Please design the strip that closes the chamber floor up to the shut door, so that neither 254 nm light nor drips get out there. Sizes are in mm: x from the centre, y back from the door's front face, z up from the bench.

It lies on the base, whose top is at z 20 and front edge at y 21, with M4 threads at (±72, 31). The deck's bar begins at y 36. The door's back is at y 9 and its lower edge at z 20; it turns 87° about an axis at y 14.5, z 26.5. Two hinges, 40 wide at x ±190, rest on the strip at z 21, with M4 screws at (±177.5 and ±202.5, 27). The chamber walls and posts stand on the base outside x ±249, behind y 30.5. In front of that they start at z 24, and at z 25.5 before y 16. The cover's sides have their inner faces at x ±278.5.

Keep three air slots open at y 31: 5 wide, 67 long at x ±130 and 93 long at x 0. The deck, whose front edge is at y 34, z 61, shades them from the lamp at y 80, z 290. It is wiped with ethanol. We need 300 a year.

The strip has to nearly touch a door whose heel swings beneath it. I bend the front up into a 17° ramp from y 24.5. Its edge ends 0.75 mm behind the shut door and about 4.5 mm above the door's lower edge, so the two overlap. The door's back always stays 5.5 mm from the hinge axis, and the ramp's lower edge is 5.2 mm from it, so the door passes the edge. Further back the ramp lies outside that circle; there the heel comes closest at 87°, and stays 0.45 mm below it.

It is 1 mm DC01 steel, laser-cut, bent once and powder-coated, which needs no tool of its own at 300 a year. One millimetre also sets the hinges at z 21.

The ramp is notched 40.6 mm wide for each hinge, 0.3 mm a side. A flat tongue 38 mm wide stays in each notch to carry the hinge leaf. The slits beside it run 1 mm past the bend line, so the ramp can bend while the tongue stays flat.

Behind y 30 the ends are cut back to x ±248.5 for the walls and posts.

The model, in FreeCAD:

```python
"""Sill. Its ramp closes the floor up to the shut door against UV and drips; the door's heel swings under it."""

import math
import FreeCAD as App
import Part
from FreeCAD import Vector

SIDES = (-1, 1)
CLEAR = {3: 3.4, 4: 4.5, 5: 5.5}
THIN = 1
WIDTH = 560
BASE_Z = 10
BASE_T = 10
FLOOR = BASE_Z + BASE_T
HALF = WIDTH / 2
BASE_FRONT = 21
AIR_SLOTS, AIR_SLOT_Y = [(-130, 62), (0, 88), (130, 62)], 31
DOOR_T = 9
HINGE_X = 190
HINGE_L = 40
HINGE_R = 5.5
HINGE_HOLES = 12.5
HINGE = Vector(0, DOOR_T + HINGE_R, FLOOR + THIN + HINGE_R)
HINGE_SCREW_X = [s * HINGE_X + t * HINGE_HOLES for s in SIDES for t in SIDES]
SILL_FRONT, SILL_BEND, SILL_EAR, SILL_REAR, SILL_ANGLE = DOOR_T + 0.9, 24.5, 30, 35.5, 17
SILL_SCREWS, SILL_HINGE_SCREWS = [(s * 72, AIR_SLOT_Y) for s in SIDES], [(x, HINGE.y + HINGE_HOLES) for x in HINGE_SCREW_X]
WALL_X = 249


def block(xs, ys, zs):
    size = [abs(b - a) for a, b in (xs, ys, zs)]
    return Part.makeBox(*size, Vector(min(xs), min(ys), min(zs)))


def at_z(z, spots):
    return [Vector(x, y, z) for x, y in spots]


def slot(a, b, width, height):
    """A round-ended slot along x, from centre to centre."""
    r = Vector(0, width / 2, 0)
    end = Vector(width / 2, 0, 0)
    edges = [
        Part.LineSegment(a - r, b - r),
        Part.Arc(b - r, b + end, b + r),
        Part.LineSegment(b + r, a + r),
        Part.Arc(a + r, a - end, a - r),
    ]
    wire = Part.Wire([e.toShape() for e in edges])
    return Part.Face(wire).extrude(Vector(0, 0, height))


def bent(line, t):
    """The section of a sheet t thick along its middle line, with one bend; the inside radius is t."""
    start, corner, end = line
    way_in = (corner - start).normalize()
    way_out = (end - corner).normalize()
    half_angle = way_in.getAngle(way_out) / 2
    reach = 1.5 * t * math.tan(half_angle)
    to_centre = (way_out - way_in).normalize()
    centre = corner + to_centre * (1.5 * t / math.cos(half_angle))
    n_in = (centre - (corner - way_in * reach)).normalize()
    n_out = (centre - (corner + way_out * reach)).normalize()

    inner = [centre - n * t for n in (n_in, to_centre, n_out)]
    outer = [centre - n * (2 * t) for n in (n_out, to_centre, n_in)]
    start_in, start_out = start + n_in * (t / 2), start - n_in * (t / 2)
    end_in, end_out = end + n_out * (t / 2), end - n_out * (t / 2)
    edges = [
        Part.LineSegment(start_in, inner[0]),
        Part.Arc(*inner),
        Part.LineSegment(inner[2], end_in),
        Part.LineSegment(end_in, end_out),
        Part.LineSegment(end_out, outer[0]),
        Part.Arc(*outer),
        Part.LineSegment(outer[2], start_out),
        Part.LineSegment(start_out, start_in),
    ]
    return Part.Face(Part.Wire([e.toShape() for e in edges]))


def air_slots(z, height):
    """The chamber's air inlets; they lie in the deck's shadow."""
    return [
        slot(Vector(x - length / 2, AIR_SLOT_Y, z), Vector(x + length / 2, AIR_SLOT_Y, z), 5, height)
        for x, length in AIR_SLOTS
    ]


z, wall = FLOOR + THIN / 2, WALL_X - 0.5
rise = (SILL_BEND - SILL_FRONT) * math.tan(math.radians(SILL_ANGLE))
left = 3 - HALF
section = bent([Vector(left, SILL_REAR, z), Vector(left, SILL_BEND, z), Vector(left, SILL_FRONT, z + rise)], THIN)
sill = section.extrude(Vector(-2 * left, 0, 0))

cuts = air_slots(FLOOR, 10)
for s in SIDES:
    cuts.append(block((s * wall, s * HALF), (SILL_EAR, SILL_REAR), (FLOOR, FLOOR + 10)))
    x = s * HINGE_X
    cuts.append(block((x - HINGE_L / 2 - 0.3, x + HINGE_L / 2 + 0.3), (0, SILL_BEND + 1), (FLOOR, FLOOR + 10)))
sill = sill.cut(cuts)

tongues = [  # flat tongues under the hinges
    block((s * HINGE_X + 1 - HINGE_L / 2, s * HINGE_X + HINGE_L / 2 - 1), (BASE_FRONT + 0.5, SILL_EAR), (FLOOR, FLOOR + THIN))
    for s in SIDES
]
sill = sill.multiFuse(tongues).removeSplitter()

holes = [Part.makeCylinder(CLEAR[4] / 2, THIN, p) for p in at_z(FLOOR, SILL_SCREWS + SILL_HINGE_SCREWS)]
sill = sill.cut(holes).removeSplitter()

result = sill
Part.show(result)
```
